Behind the body panels of a ride-on vending cart, this member carries a top rail and a waist rail, so that people lean on the frame and not on the skin. Measured from the floor and the cart's centreline, it stands on a cross beam whose top is at 352 mm and whose end is at 352 mm out. It meets the inner faces of a side rail (417 to 452 mm high) and the waist rail (850 to 870), both 352 mm out, and carries the 20 mm wide top rail, centred 342 mm out, whose underside is at 963. An insulated box fills the space up to 325 mm out, a customer who leans on the top rail's free end pushes one of these members inward with 220 N at the rail's height, and on the cart's left a 0.5 kg display is held to the outer face by a 4.2 mm tapping screw at 926; 6,000 are needed a year.

The push at the top rail decides the section. Above the side rail the member is a cantilever 521 mm long, so 220 N gives 115 N m. A 20 × 20 × 2 mm square tube with its rounded corners has a section modulus of 725 mm³, which makes 158 MPa. S355 has ample reserve.

The 20 mm width puts the outer face at 352 mm, flush against both rails for welding, and leaves 7 mm to the insulated box.

The tube is sawn square at both ends, 611 mm long, because it stands on one flat face and carries another. It needs no notches: the rails pass alongside. One 3.3 mm pilot hole through a single wall takes the display's screw, where the bending is small. Every piece gets that hole, so one part fits all four places. It is coated with the welded frame.

The part in CadQuery (millimetres):

```python
"""Upright. It lies along x, which is the height above the floor; y = 0 is its own middle, 342 mm out from the cart's centreline, and on the cart's left -y points outward."""

import cadquery as cq

PILOT = 3.3
WALL = 3
SILL_Z = 986
RAIL = 40
TUBE_WALL = 2
RAIL_Z = 372
RAIL_FOOT = RAIL_Z - RAIL / 2
HOOP = 20


def box_tube(w, h, ends, wall=TUBE_WALL):
    """Along x between the ends, w across and h high."""
    start = cq.Workplane("YZ", origin=(ends[0], 0, 0))
    length = ends[1] - ends[0]
    inside = start.rect(w - 2 * wall, h - 2 * wall).extrude(length).edges("|X").fillet(0.5 * wall)
    return start.rect(w, h).extrude(length).edges("|X").fillet(1.5 * wall).cut(inside)


DISPLAY_Z = 926


def make_upright():
    pilot = cq.Workplane("XZ", origin=(DISPLAY_Z, -HOOP / 2, 0)).circle(PILOT / 2).extrude(5, both=True)
    return box_tube(HOOP, HOOP, (RAIL_FOOT, SILL_Z - WALL - HOOP)).cut(pilot)


result = make_upright()
```
